A palletizing robot's waist motor stands beside a hollow reducer, and this gear brings its torque to the reducer's input sleeve. Heights are from the sleeve's end face, z = 0, upward.

- Sleeve: outside 136 mm, bore 78, with a centring recess of 90 mm, 6 deep, and six M8 threads on a 116 mm circle.
- Pinion: 26 teeth, module 2.5, 20°, from z = 0 to 27, its axis 162.5 mm away.
- A 61818 ball bearing (90 x 115 x 13) steadies the gear from z = 33 to 46; its outer ring floats in the housing.
- A fixed cable tube of 70 mm passes through the middle.
- Outside 115 mm diameter the housing's roof lies at z = 30.
- Up to 275 N m and 510 rpm, reversing, in grease.
- 200 a year.

The centre distance fixes the teeth: 2 x 162.5 / 2.5 - 26 = 104. At 275 N m the tooth force is 275 / 0.13 = 2.1 kN, modest for a 25 mm face in case-hardened 16MnCr5. The hard case is there for wear under constant reversing.

The blank is turned and drilled, the teeth are hobbed soft, and after hardening the pilot, the face that is clamped to the sleeve and the bearing seat are ground, because those three surfaces set how true the gear runs.

A 5 mm pilot enters the sleeve's recess without touching its floor. Six M8 heads are sunk 9 mm, so they don't rise above the gear's face. The gear ends at z = 25, 5 mm below the roof. From there a 96 mm neck rises to z = 33 and gives the bearing a 3 mm shoulder. The 78 mm bore continues the sleeve's and leaves 4 mm round the fixed tube.

The part in CadQuery (millimetres):

```python
"""Centre gear."""

import math
import cadquery as cq

LEAD_IN = 0.8
FIT = 0.04
PRESS = 0.02
MODULE = 2.5
WHEEL_TEETH = 104
GEAR_WIDTH = 25
J1_REDUCER_LENGTH = 150
J1_FLOOR = 125  # the waist reducer stands here in the base
GEAR_Z = J1_FLOOR + J1_REDUCER_LENGTH + 10
WHEEL_HUB, WHEEL_BORE, WHEEL_CIRCLE = 90, 78, 116
WAIST_BEARING = (90, 115, 13)
WAIST_BEARING_Z = 318
CLEARANCE = {8: 9}
COUNTERBORE = {8: 15}


def polar(length, angle):
    return length * math.cos(math.radians(angle)), length * math.sin(math.radians(angle))


BACKLASH = 0.15
BEARING_STEP = WAIST_BEARING_Z - GEAR_Z


def gear_outline(plane, teeth):
    """Involute teeth at 20 degrees, one of them on +X, drawn a little past the tip circle."""
    pitch, alpha = MODULE * teeth / 2, math.radians(20)
    base, root, tip = pitch * math.cos(alpha), pitch - 1.25 * MODULE, pitch + 1.1 * MODULE

    def flank(r, side, k):
        a = math.acos(min(base / r, 1))
        half = (math.pi * MODULE / 2 - BACKLASH) / (2 * pitch) + math.tan(alpha) - alpha - math.tan(a) + a
        return polar(r, 360 * k / teeth + side * math.degrees(half))

    profile = plane.moveTo(*flank(root, -1, 0))
    for k in range(teeth):
        rise, fall = ([flank(r, side, k) for r in (root, pitch, tip)] for side in (-1, 1))
        profile = (
            profile.threePointArc(rise[1], rise[2])
            .lineTo(*fall[2])
            .threePointArc(fall[1], fall[0])
            .lineTo(*flank(root, -1, k + 1))
        )
    return profile.close()


teeth = gear_outline(cq.Workplane("XY", origin=(0, 0, -6)), WHEEL_TEETH).extrude(60)

blank = (
    cq.Workplane("XY")
    .circle(MODULE * (WHEEL_TEETH + 2) / 2)
    .extrude(GEAR_WIDTH)
    .edges("%CIRCLE")
    .chamfer(LEAD_IN)
    # shoulder and seat of the waist bearing
    .faces(">Z")
    .workplane()
    .circle((WHEEL_HUB + 6) / 2)
    .extrude(BEARING_STEP - GEAR_WIDTH)
    .faces(">Z")
    .edges()
    .chamfer(LEAD_IN)
    .faces(">Z")
    .workplane()
    .circle((WHEEL_HUB + PRESS) / 2)
    .extrude(WAIST_BEARING[2])
    # spigot
    .faces("<Z")
    .workplane()
    .circle((WHEEL_HUB - FIT) / 2)
    .extrude(5)
    # bore
    .faces(">Z")
    .workplane()
    .hole(WHEEL_BORE)
    .faces("<Z or >Z")
    .edges()
    .chamfer(LEAD_IN)
)

gear = (
    blank.intersect(teeth)
    # screws
    .copyWorkplane(cq.Workplane("XY", origin=(0, 0, GEAR_WIDTH)))
    .polarArray(WHEEL_CIRCLE / 2, 0, 360, 6)
    .cboreHole(CLEARANCE[8], COUNTERBORE[8], 9)
)

result = gear
```
